- Purpose: to lock an adjustable roller shaft in its block after the roller has been set against a rail.
- Shaft: M10 x 1 thread, ending 0.5 mm inside the block's underside, with about 5 mm of full thread. A 4 mm hexagon socket in its end holds it while the nut is tightened, and must stay reachable.
- Block: a 22 mm hole in its underside, through a wall 7 mm thick. Nothing may project below.
- Roller: its inner ring starts 8 mm above the underside and is 19 mm in diameter; the outer ring starts at 19.1 mm, and its face lies 1 mm higher. The roller's axis lies 0.8 mm off the shaft's thread, in any direction. Only the inner ring may be touched.
- The lower end of the shaft should be steadied in the block.

The block belongs to a fast cart in a dry hall, and 40 nuts a year are needed.

A hexagon nut in a 22 mm hole leaves no room for a socket around it, and the shaft's key has to pass through the middle. A round nut driven from its face solves both.

It is turned from C45 and blackened. The disc is 21.94 mm in diameter and 6.5 mm thick, flush with the underside. With 0.03 mm of play all round, it also steadies the shaft's end in the block.

A nose 17 mm in diameter reaches the last 1.5 mm up to the roller. With the 0.8 mm offset its edge comes 9.3 mm from the roller's axis, still inside the inner ring's 9.5 mm. A nose much wider would reach under the turning outer ring, with only 1 mm between them.

Four holes for a pin spanner, 3 mm in diameter and 4 mm deep, lie on a 16 mm circle. That leaves about 1.5 mm of metal both to the thread and to the rim. The thread runs right through, so the hexagon key can hold the shaft while the nut turns.

The part in build123d (millimetres):

```python
"""Spanner nut, in its place in the block: z = 0 is the roller's middle, and the block's underside is z = -18."""

from build123d import *

GRID = 40
BREAK = 0.5  # chamfer on the disc's edges
BASE_H = 40
BEAM_H = 160
TOP = BASE_H + BEAM_H
RAIL_Z = TOP - GRID / 2
CART_Z = TOP + 20
BLOCK_W = 58
BLOCK_TOP = CART_Z - RAIL_Z
BLOCK_LOW = BLOCK_TOP - BLOCK_W
ROLLER_W = 20
NUT_D, NUT_T, NOSE_D, NUT_HOLE_D, NUT_HOLE_CIRCLE, NUT_HOLE_DEPTH = 22, 6.5, 17, 3, 16, 4
SHAFT_PLAY, SHAFT_THREAD = 0.03, 10
UP = (Align.CENTER, Align.CENTER, Align.MIN)


def disc_profile():
    """The flush disc in a block's underside, and its nose on the roller's inner ring."""
    r, top = (NUT_D - 2 * SHAFT_PLAY) / 2, BLOCK_LOW + NUT_T
    return [(r - BREAK, BLOCK_LOW), (r, BLOCK_LOW + BREAK), (r, top - BREAK), (r - BREAK, top), (NOSE_D / 2, top), (NOSE_D / 2, -ROLLER_W / 2)]


with BuildPart() as nut:
    with BuildSketch(Plane.XZ):
        Polygon((SHAFT_THREAD / 2, BLOCK_LOW), *disc_profile(), (SHAFT_THREAD / 2, -ROLLER_W / 2), align=None)
    revolve(axis=Axis.Z)
    with Locations((0, 0, BLOCK_LOW)), PolarLocations(NUT_HOLE_CIRCLE / 2, 4):
        Cylinder(NUT_HOLE_D / 2, NUT_HOLE_DEPTH, align=UP, mode=Mode.SUBTRACT)

result = nut.part
```
